A shaft spins a 30 kg disk at 1200 rpm in vacuum and brings it cooling water. Distances are from the disk's seat. The disk centres on 120 mm and is held by four M10 screws on a 100 mm circle; its two water ports lie 24 mm off the axis and 10 mm to either side, inside a face seal of 5.3 mm cord on a 70 mm circle. Then follow a fluid seal for an 85 mm shaft (20 to 90 mm), a bearing 6016 (90 to 112), a motor rotor with a 72 mm bore (128 to 184), a bearing 6012 (202 to 220), its M60x2 nut (220 to 231) and a resolver of 40 mm bore (237 to 253). A water union screws into the far end, at 255 mm, with M20x1.5; its 9.9 mm feed tube ends at 35 mm. The motor gives 24 N m at peak. One per machine, 12 a year.

Every neighbour is a ring, so the shaft is a staircase: 120, 85, 80, 72, 60 and 40 mm. Each part slides on from the far end over smaller steps. It can be turned between centres, with all seats true to one another.

Strength is no issue. The disk's weight bends the shaft by about 39 N m at the upper bearing, under 1 MPa. 17-4PH is chosen because it is hard enough for ground seats and does not rust in water.

Bearing seats are 0.012 mm oversize; the rotor's is 0.06 mm, for shrinking on.

Water needs two ways. A 16 mm bore stops 55 mm from the disk, and a 10 mm bore goes on to 19 mm. The feed tube fits closely in the narrow part, so water arrives beyond its end and returns round its outside. Two slanted 6 mm holes link these spaces to the disk's ports. The M10 threads run through the 15 mm flange.

CAD program (build123d, mm):

```python
"""Spin shaft. The disk's seat is at z = 150, and the far end, for the water union, at z = -105."""

from functools import cache
from math import cos, radians, sin
from build123d import *

def grid(us, vs):
    return [(u, v) for u in us for v in vs]


def both(half, middle=0):
    return (middle - half, middle + half)


def at_angle(radius, angle, at=(0, 0)):
    return (at[0] + radius * cos(radians(angle)), at[1] + radius * sin(radians(angle)))


def circle(diameter, count, at=(0, 0), start=None):
    """A bolt circle; it straddles the +x axis unless start is given."""
    return [at_angle(diameter / 2, (180 / count if start is None else start) + k * 360 / count, at) for k in range(count)]


BEARINGS = {6012: (60, 95, 18), 6016: (80, 125, 22), 6020: (100, 150, 24), 6206: (30, 62, 16)}
PRESS, BEARING_FIT, SHRINK = 0.03, 0.012, 0.06  # interference of the resolver's seat, of a bearing's, and of the rotor's, which is shrunk on
GROOVE_W = 6.8
GROOVE_D = 4
HUB_Z = 150
HUB_FLANGE = 120
HUB_SEAL = 70
WATER_WAY = 6
HUB_PORTS = grid(both(10), [24])
SIPHON = 10
SIPHON_TOP = 115
SHAFT_WAYS = ((16, SIPHON_TOP - 20), (SIPHON, SIPHON_TOP + 16))  # the water comes back round the union's feed tube
DISK_HOLES = circle(100, 4)
SPIN_JOURNALS = [  # diameter, from, to: for the resolver, the lower bearing, the rotor, the upper bearing, the seal and the disk
    (40 + PRESS, -105, -82), (BEARINGS[6012][0] + BEARING_FIT, -70, -52), (72 + SHRINK, -52, 22), (BEARINGS[6016][0] + BEARING_FIT, 22, 60), (85, 60, HUB_Z - 15),
    (HUB_FLANGE - 0.08, HUB_Z - 15, HUB_Z)]
SPIN_THREAD = (60, SPIN_JOURNALS[0][2], SPIN_JOURNALS[1][1])  # M60 x 2, for the lock nut KM12
CUT = Mode.SUBTRACT
RIGHT = (1, 0, 0)
BACK = (0, 1, 0)
UP = (0, 0, 1)
ALONG = {"x": RIGHT, "y": BACK, "z": UP}
CENTRE = [(0, 0)]


def across(axis, level):
    return {"x": Plane.YZ.offset(level), "y": Plane.XZ.offset(-level), "z": Plane.XY.offset(level)}[axis]


def boss(diameter, start, end, at=CENTRE, axis="z", mode=Mode.ADD, bore=0):
    with BuildSketch() as sketch:
        with Locations(*at):
            Circle(diameter / 2)
            if bore:
                Circle(bore / 2, mode=CUT)
    extrude(across(axis, start) * sketch.sketch, end - start, dir=ALONG[axis], mode=mode)


def holes(diameter, start, end, at=CENTRE, axis="z"):
    boss(diameter, start, end, at, axis, CUT)


def ring_groove(diameter, face, into, at=(0, 0), axis="z"):
    boss(diameter + GROOVE_W, face, face + into * GROOVE_D, [at], axis, CUT, diameter - GROOVE_W)


@cache
def make_spin_shaft():
    foot = SPIN_JOURNALS[-1][1]
    with BuildPart() as p:
        for journal in [*SPIN_JOURNALS, SPIN_THREAD]:
            boss(*journal)
        holes(20, -105, -85)
        for d, top in SHAFT_WAYS:
            holes(d, -85, top)
        for port, level in zip(HUB_PORTS, (SIPHON_TOP + 9, SIPHON_TOP - 30)):
            way = Vector(*port, HUB_Z - level)
            with Locations(Plane((0, 0, level), z_dir=way)):
                Cylinder(WATER_WAY / 2, way.length + 6, align=(Align.CENTER, Align.CENTER, Align.MIN), mode=CUT)
        ring_groove(HUB_SEAL, HUB_Z, -1)
        holes(10, foot, HUB_Z, DISK_HOLES)
    return p.part


result = make_spin_shaft()
```
